- Keeps three motor wires away from a spinning rotor inside a robot joint.
- Datum: motor axis and output face; z counts rearward.
- Rotor: outer radius 43.3 mm, from z = 9.5 to 29, at up to 2,400 rpm.
- Housing: bore radius 47.8 mm, front wall at z = 4.7. The bore is split at z = 21, and the rear half is pushed on last.
- Wires: 1.4 mm over their braid, 3.5 mm apart. They leave the winding at radius 39, cross in front of the rotor's edge, and run rearward along the bore to beyond z = 33.
- No screw may enter the bore here.
- Warm, slightly greasy air; allow 80 °C. The wires barely load the part, but it must never touch the rotor.
- Eight a year.

Only 4.5 mm lies between rotor and housing, and a 1.4 mm wire must pass there with a wall in front of it. I make a curved duct, 12 mm wide, that is glued to the bore. Its inner face is at radius 44, which leaves 0.7 mm to the rotor.

Three grooves, 1.8 mm wide, open toward the housing. The wires are laid in from that side, and the bore closes the grooves. Along the duct at least 1.2 mm of nylon stays between wire and rotor, and 1 mm at the lip. The ribs between the grooves are the glue faces, but only on their front 10 mm, from z = 11 to 21. Behind that they stay dry, because the rear housing has to slide over them.

At the front a 1 mm lip reaches in to radius 41.5, over the rotor's edge and 0.7 mm clear of it, so the wires can't sag onto it. The duct runs on to z = 33, 4 mm past the rotor. A 1 mm chamfer at that end leads the rear housing on.

Grooves, lip and curve come out of one powder print in PA12, without supports.

The part in build123d (millimetres):

```python
"""Wire clip. A duct on the housing's wall, with a groove for each phase wire and a lip over the rotor's front edge.

Z = 0 is the output face and Z points forward, so the brief's z = 33 is -33 here.
"""

from math import hypot
from build123d import *

MR30_PINS = (3.5, 1.8)
CASE_R = 49
CASE_IN_R = 47.8
CASE_L = 38.5
CLIP_Z, CLIP_R, CLIP_LIP, CLIP_W = (-33, -11, -7.8), (44, 45.2), (41.5, 1), 12  # walls the phase wires off from the rotor, past both its ends
PHASE_PITCH, PHASE_D, PHASE_R = MR30_PINS[0], 1.4, 46.2
SLIP = 0.04


def broken(corners):
    """A turned outline from corners (r, z) or (r, z, chamfer)."""
    points = []
    for before, (r, z, *size), after in zip(corners[-1:] + corners, corners, corners[1:] + corners[:1]):
        for other in (before, after) if size else ():
            step = size[0] / hypot(other[0] - r, other[1] - z)
            points.append((r + (other[0] - r) * step, z + (other[1] - z) * step))
        if not size:
            points.append((r, z))
    return points


def section(corners):
    """Half of a round piece, as a sketch to revolve about Z."""
    with BuildSketch(Plane.XZ) as half:
        with BuildLine():
            Polyline(broken(corners), close=True)
        make_face()
    return half.sketch


(rear, ribs, front), (inner, outer), (lip, lip_t) = CLIP_Z, CLIP_R, CLIP_LIP
with BuildPart() as part:
    revolve(section([(lip, front), (outer, front, 0.6), (outer, ribs), (CASE_IN_R - SLIP / 2, ribs), (CASE_IN_R - SLIP / 2, rear, 1), (inner, rear), (inner, front - lip_t), (lip, front - lip_t)]), Axis.Z)
    Box(CASE_R, CLIP_W, 2 * CASE_L, align=(Align.MIN, Align.CENTER, Align.CENTER), mode=Mode.INTERSECT)
    with BuildSketch(Plane.XY.offset(rear)):
        with Locations(*[(PHASE_R, k * PHASE_PITCH) for k in (-1, 0, 1)]):
            SlotCenterPoint((2, 0), (0, 0), PHASE_D + 0.4)
    extrude(amount=ribs - rear, mode=Mode.SUBTRACT)

result = part.part
```
